- Fixed collar on the left steel post (20 mm round, upright) of a hand truck. Below it turns a wheel carrier that folds 90 degrees.
- Datum: the post's axis and the underside of the housing above, which this part meets; depths run down.
- Post: 5.2 mm holes front to back at depths 7.5 and 21.5.
- The carrier pushes up with 350 N through a 21 x 26 mm thrust washer, whose upper face is at depth 29.
- Carrier flange: 38 mm across, top at depth 52.3. A 9 mm high lug on it, reaching 25 mm from the axis, must be stopped at both ends of its swing. Open, its stop face lies 42 degrees from straight ahead toward the truck's middle, and takes 17.5 Nm. Folding swings it 90 degrees outward.
- A return spring, 30.4 mm outside, coils round the carrier's neck and should be covered. Its upper leg, 1.4 mm wire, points backward 9.3 mm toward the middle, at depth 41.6, and needs an anchor.
- Folded, the truck's toe plate stands upright in front. A buffer on it, in line with the post, must come to rest on this part 20 mm ahead of the axis, at about depth 31.
- Rain and grit; 50,000 a year.

17.5 Nm on a stop about 21 mm from the axis is some 830 N, over and over on stairs. That asks for glass-filled nylon and a broad face.

The lower half is a skirt, 32.8 mm inside, that covers the spring. A notch in its lower edge lets the lug swing, and the notch's ends are the stops. The lug fills only a third of the notch, so the cover is not complete: nearly a quarter of the way round, the coils lie open to rain and grit through a gap 9 mm high. The spring must therefore be of stainless wire. On the front inner side the collar is filled out to a corner, so the open stop is about 9 mm wide where the round skirt alone would offer under 3 mm. The roots are rounded with 3.5 mm, and the corner is cored to avoid a thick lump. Its flat front also stops the folded toe plate.

Above, ribs and a 20.3 mm bore seat the post inside a 3 mm wall. Two M5 screws take the 350 N thrust into the post. Their heads lie on a flat at the back and their nuts in hexagon pockets at the front, so one screwdriver does the job.

A slot in the back of the skirt anchors the spring's leg. The part is moulded, with its hollows cored from both ends.

The model, in FreeCAD:

```python
"""Left collar, built as the right one and mirrored.

The origin is on the post's axis at the skirt's lower edge, 52 mm below the housing; Z runs up, +Y ahead.
"""

import FreeCAD as App
import Part
from FreeCAD import Vector
from math import cos, radians, sin, tan

WALL = 2.5
DRAFT = 1
HINGE_Z = 44
BORE_D = 20.3
FLANGE_R = 19
COLLAR_Z, STEP_H, COLLAR_R, FLAT_Y = HINGE_Z + 82, 28.5, 16.3, 15.3
COLLAR_BOLTS = (30.5, 44.5)
SKIRT_R = 16.4
SKIRT_H = 23
STOP_H, STOP_Y, STOP_ANGLE, STOP_ROOT = 9, 20, 132, 3.5
STOP = [(-1, 1), (-1, STOP_Y), (-17.8, STOP_Y - 0.3), (-18.8, 1)]
CORNER_CORE = (-14, 12.5, 10.5)
WIRE_D = 1.4
COIL_R = 14.5
LEG_R = 3.2
LEG_BEND = 45
YOKE_Z = COLLAR_Z + 52
SCREW_LENGTH = 35
NUT_FLATS, NUT_BOSS, NUT_BACK, TIP_SUNK = 8, 12.5, 7, 0.5  # a nut sits NUT_BACK behind its screw's tip, in a pocket that hides both
FIT = 0.2

ORIGIN = Vector(0, 0, 0)
X_AXIS = Vector(1, 0, 0)
Z_AXIS = Vector(0, 0, 1)


def polygon(points):
    """A closed wire."""
    return Part.makePolygon(points + points[:1])


def prism_across(points, half_width):
    """Extrudes an outline of (y, z) points to both sides of the YZ plane."""
    outline = polygon([Vector(-half_width, y, z) for y, z in points])
    return Part.Face(outline).extrude(Vector(2 * half_width, 0, 0))


def edges_at(shape, z):
    """The edges centred at a height."""
    return [e for e in shape.Edges if abs(e.CenterOfMass.z - z) < 1e-4]


def span(u0, u1, v0, v1, radius, z=0):
    """A rectangle with rounded corners."""
    corners = [
        (u1 - radius, v1 - radius, 0),
        (u0 + radius, v1 - radius, 90),
        (u0 + radius, v0 + radius, 180),
        (u1 - radius, v0 + radius, 270),
    ]
    arcs = [Part.makeCircle(radius, Vector(u, v, z), Z_AXIS, a, a + 90) for u, v, a in corners]
    edges = []
    for arc, following in zip(arcs, arcs[1:] + arcs[:1]):
        start = arc.valueAt(arc.LastParameter)
        end = following.valueAt(following.FirstParameter)
        edges += [arc, Part.makeLine(start, end)]
    return Part.Wire(edges)


def drafted_span(u0, u1, v0, v1, radius, height):
    """A block on a span, which widens upwards by the draft."""
    grow = height * tan(radians(DRAFT))
    lower = span(u0, u1, v0, v1, radius)
    upper = span(u0 - grow, u1 + grow, v0 - grow, v1 + grow, radius + grow, height)
    return Part.makeLoft([lower, upper], True, True)


def stop_block(blank):
    """Ends in the face on which the carrier's lug and the collar meet, which is rounded at both their roots"""
    ends = prism_across([(-45, -3.7), (30, -2.2), (30, 0), (0, 0), (-0.2, STOP_H), (-45, STOP_H)], 45)
    roots = [e for e in ends.Edges if abs(e.CenterOfMass.x) < 1 and abs(e.CenterOfMass.y) < 1]
    ends = ends.makeFillet(STOP_ROOT, roots).rotated(ORIGIN, Z_AXIS, STOP_ANGLE)
    return blank.common(ends)


def collar_notch():
    """The lug swings in it, and its ends stop the carrier"""
    wall_y, slope = -STOP[0][0], tan(radians(0.6))
    z0, z1 = -4, STOP_H + 1
    blank = prism_across([(wall_y + z0 * slope, z0), (25, z0), (25, z1), (wall_y + z1 * slope, z1)], 25)
    return stop_block(blank)


def nut_pockets():
    """For the ISO 7040 M5 nuts of the screws"""
    depth = NUT_BACK + 2
    mouth = NUT_FLATS + FIT + 2 * depth * tan(radians(DRAFT))
    mouth_y = SCREW_LENGTH - FLAT_Y - NUT_BACK + depth

    def hexagon(flats, y, h):
        r = flats / 3**0.5
        return polygon([Vector(r * cos(radians(a)), y, h + r * sin(radians(a))) for a in range(0, 360, 60)])

    return [
        Part.makeLoft([hexagon(mouth, mouth_y, h), hexagon(NUT_FLATS + FIT, mouth_y - depth, h)], True, True)
        for h in COLLAR_BOLTS
    ]


def collar_rooms():
    """The skirt that covers the spring, and the ribbed seat for the post above it"""
    seat_z = SKIRT_H + 3
    seat_h = YOKE_Z - COLLAR_Z - seat_z
    slope = tan(radians(0.6))
    base = Vector(0, 0, seat_z)

    def rectangle(x, y, z):
        return polygon([Vector(-x / 2, -y / 2, z), Vector(x / 2, -y / 2, z), Vector(x / 2, y / 2, z), Vector(-x / 2, y / 2, z)])

    def rib(x, y):
        narrowing = 2 * seat_h * slope
        return Part.makeLoft(
            [rectangle(x, y, seat_z), rectangle(x - narrowing, y - narrowing, seat_z + seat_h)], True, True
        )

    seat = (
        Part.makeCone(COLLAR_R - 3, COLLAR_R - 3 + seat_h * slope, seat_h, base)
        .cut(rib(11, 2 * COLLAR_R))
        .cut(rib(2 * COLLAR_R, WALL))
        .fuse(Part.makeCone(BORE_D / 2, BORE_D / 2 + seat_h * slope, seat_h, base))
    )
    return (
        Part.makeCone(SKIRT_R, SKIRT_R - SKIRT_H * slope, SKIRT_H)
        .fuse(Part.makeCylinder(BORE_D / 2, seat_z))
        .fuse(seat)
        .removeSplitter()
    )


def make_right_collar():
    top = YOKE_Z - COLLAR_Z
    leg_x = LEG_R - (COIL_R + LEG_R) * cos(radians(LEG_BEND))

    flange = Part.makeCylinder(FLANGE_R, STEP_H)
    flange = flange.makeFillet(0.8, edges_at(flange, 0))
    flange = flange.makeFillet(1.5, edges_at(flange, STEP_H))
    tube = Part.makeCylinder(COLLAR_R, top)
    tube = tube.makeFillet(0.8, edges_at(tube, top))

    arc_start = Vector(FLANGE_R + 1, 0, STEP_H - 2)
    arc_middle = Vector(FLANGE_R + cos(radians(45)), 0, STEP_H - 2 + sin(radians(45)))
    arc_end = Vector(FLANGE_R, 0, STEP_H - 1)
    rim_lines = Part.makePolygon([
        arc_end,
        Vector(SKIRT_R + 1, 0, STEP_H - 1),
        Vector(SKIRT_R + 1, 0, 12),
        Vector(FLANGE_R + 1, 0, 12),
        arc_start,
    ])
    rim_arc = Part.Arc(arc_start, arc_middle, arc_end).toShape()
    rim = (
        Part.Face(Part.Wire(rim_lines.Edges + [rim_arc]))
        .revolve(ORIGIN, Z_AXIS, 120)
        .rotated(ORIGIN, Z_AXIS, -60)
    )

    stop = Part.Face(polygon([Vector(x, y, 0) for x, y in STOP])).extrude(Vector(0, 0, STEP_H))
    corner = Vector(*STOP[2], STEP_H / 2)
    corner_edge = min(stop.Edges, key=lambda e: e.CenterOfMass.distanceToPoint(corner))
    stop = stop.makeFillet(3, [corner_edge]).common(Part.makeCone(STEP_H + SKIRT_R, SKIRT_R, STEP_H - 1))
    collar = flange.fuse(tube).fuse(rim).fuse(stop).removeSplitter()

    slot = (
        drafted_span(-1.5, 1.5, -STEP_H, 0, 1.4, 8)
        .rotated(ORIGIN, X_AXIS, -90)
        .translated(Vector(*CORNER_CORE))
    )
    flat = Part.makeBox(30, 10, 30, Vector(-15, -FLAT_Y - 10, COLLAR_BOLTS[0] - 5))
    collar = collar.cut(collar_rooms()).cut(collar_notch()).cut(slot).cut(flat).removeSplitter()

    # hides the nuts
    boss = (
        drafted_span(-NUT_BOSS / 2, NUT_BOSS / 2, COLLAR_BOLTS[0] - NUT_BOSS / 2, COLLAR_BOLTS[1] + NUT_BOSS / 2, 4, NUT_BACK)
        .rotated(ORIGIN, X_AXIS, 90)
        .translated(Vector(0, SCREW_LENGTH - FLAT_Y + TIP_SUNK, 0))
    )
    # anchors the spring
    anchor = (
        drafted_span(leg_x - WIRE_D / 2, leg_x + WIRE_D, 9, 20, 0.5, 12)
        .rotated(ORIGIN, X_AXIS, 90)
        .translated(Vector(0, -10, 0))
    )
    bolts = [Part.makeCylinder(5.2 / 2, 60, Vector(0, -30, h), Vector(0, 1, 0)) for h in COLLAR_BOLTS]

    collar = collar.fuse(boss).removeSplitter()
    for tool in nut_pockets() + [anchor] + bolts:
        collar = collar.cut(tool)
    return collar.removeSplitter()


result = make_right_collar().mirror(ORIGIN, X_AXIS)
Part.show(result)
```
